A toy astronaut about 50 mm tall has a body in two halves that meet at his middle plane and are closed for good at the factory. This is the back half. It must hold, together with the front, three round stems and a tab, which are laid in before closing. Heights are from the hip axis. The neck's stem comes down through the top at 15 mm, and the shoulders' stems enter from both sides at 11.5 mm. Each is 2.6 mm thick, with a crushable ring 2.95 mm across, and has a 3.8 mm head, which begins at 13.65 mm height on the neck and 3.35 mm from the middle on the shoulders. The pelvis's tab, 2.6 mm square, comes up from below; its 4.8 mm wide head starts at 5.55 mm. Neck and shoulders must turn stiffly, the pelvis not at all. The front half brings a 1.25 mm locating stud at 8.6 mm height and, on its side walls, ridges 0.5 mm wide and 0.3 mm high that melt into the weld. 100,000 a year.

Everything is laid into the open half, so each passage is half a bore in the joint face: 2.75 mm round for the stems, 2.75 mm square for the tab, which stops the pelvis from turning. The stems' rings are 0.2 mm larger than their bores, and that gives the stiff joints.

Behind the walls is a room 6.8 mm wide, 8.2 mm high and 2.1 mm deep for the heads. It leaves 1.3 mm of wall at shoulders and neck, and the heads 0.05 mm of play behind it. A 3.2 mm post with a 1.4 mm hole takes the locating stud.

The half is injection moulded in ABS, which welds well ultrasonically, so no screw has to fit into a body 9 to 11 mm wide. It parts at the joint face, and one core forms room and half bores. The joint face is flat; it takes the weld.

The part in FreeCAD (millimetres):

```python
"""Torso back."""

import math
import FreeCAD as App
import Part
from FreeCAD import Vector

RIM = 1.0
DRAFT = 1.0
SLIP = 0.15  # between mouldings that only locate each other
PEG_ROOT = 0.3  # how far the post reaches into the wall behind the room
WAIST_Z = 4.0
TORSO_ROWS = [(WAIST_Z + 0.1, 10.2, 6.2), (5.5, 11.1, 7.0), (7.0, 11.1, 7.2), (8.2, 9.4, 7.4), (13.8, 9.4, 7.4), (15.0, 9.2, 6.0)]  # z, width, depth
TORSO_CORNER_R = 2.4
TORSO_ROOM = (6.8, 8.2, 2.1)  # width, height, depth in each half
TORSO_ROOM_Z, POST_D, POST_STUD_D = 9.6, 3.2, 1.4
SHOULDER_Z = 11.5
STEM_D = 2.6


def rounded_rectangle(width, height, radius, z):
    """A wire parallel to the XY plane, centred on the z axis."""
    x, y = width / 2, height / 2
    cx, cy = x - radius, y - radius
    up = Vector(0, 0, 1)
    return Part.Wire([
        Part.makeLine(Vector(x, -cy, z), Vector(x, cy, z)),
        Part.makeCircle(radius, Vector(cx, cy, z), up, 0, 90),
        Part.makeLine(Vector(cx, y, z), Vector(-cx, y, z)),
        Part.makeCircle(radius, Vector(-cx, cy, z), up, 90, 180),
        Part.makeLine(Vector(-x, cy, z), Vector(-x, -cy, z)),
        Part.makeCircle(radius, Vector(-cx, -cy, z), up, 180, 270),
        Part.makeLine(Vector(-cx, -y, z), Vector(cx, -y, z)),
        Part.makeCircle(radius, Vector(cx, -cy, z), up, 270, 360),
    ])


def drafted(width, height, radius, depth, angle=DRAFT):
    """A rounded rectangle of the XY plane drawn up to z = depth, narrowing on its way by the mould's draft."""
    inset = depth * math.tan(math.radians(angle))
    start = rounded_rectangle(width, height, radius, 0)
    end = rounded_rectangle(width - 2 * inset, height - 2 * inset, radius - inset, depth)
    return Part.makeLoft([start, end], True, True)


def torso_half():
    """The back half; the parting is the plane y = 0."""
    width, height, depth = TORSO_ROOM
    rows = [rounded_rectangle(across, deep, TORSO_CORNER_R, z) for z, across, deep in TORSO_ROWS]
    half = Part.makeLoft(rows, True, True)
    half = half.common(Part.makeBox(20, 10, 20, Vector(-10, 0, 0)))

    room = drafted(width, height, RIM / 2, depth)
    room.Placement = App.Placement(Vector(0, 0, TORSO_ROOM_Z), App.Rotation(Vector(1, 0, 0), -90))
    half = half.cut(room)

    bore = (STEM_D + SLIP) / 2
    half = half.cut(Part.makeCylinder(bore, height, Vector(0, 0, TORSO_ROOM_Z)))
    half = half.cut(Part.makeBox(2 * bore, 2 * bore, height, Vector(-bore, -bore, TORSO_ROOM_Z - height)))
    half = half.cut(Part.makeCylinder(bore, 2 * width, Vector(-width, 0, SHOULDER_Z), Vector(1, 0, 0)))

    post = Part.makeCylinder(POST_D / 2, depth + PEG_ROOT, Vector(0, 0, TORSO_ROOM_Z - RIM), Vector(0, 1, 0))
    return half.fuse(post).removeSplitter()


back = torso_half()
back = back.cut(Part.makeCylinder(POST_STUD_D / 2, TORSO_ROOM[2], Vector(0, 0, TORSO_ROOM_Z - RIM), Vector(0, 1, 0)))

result = back
Part.show(result)
```
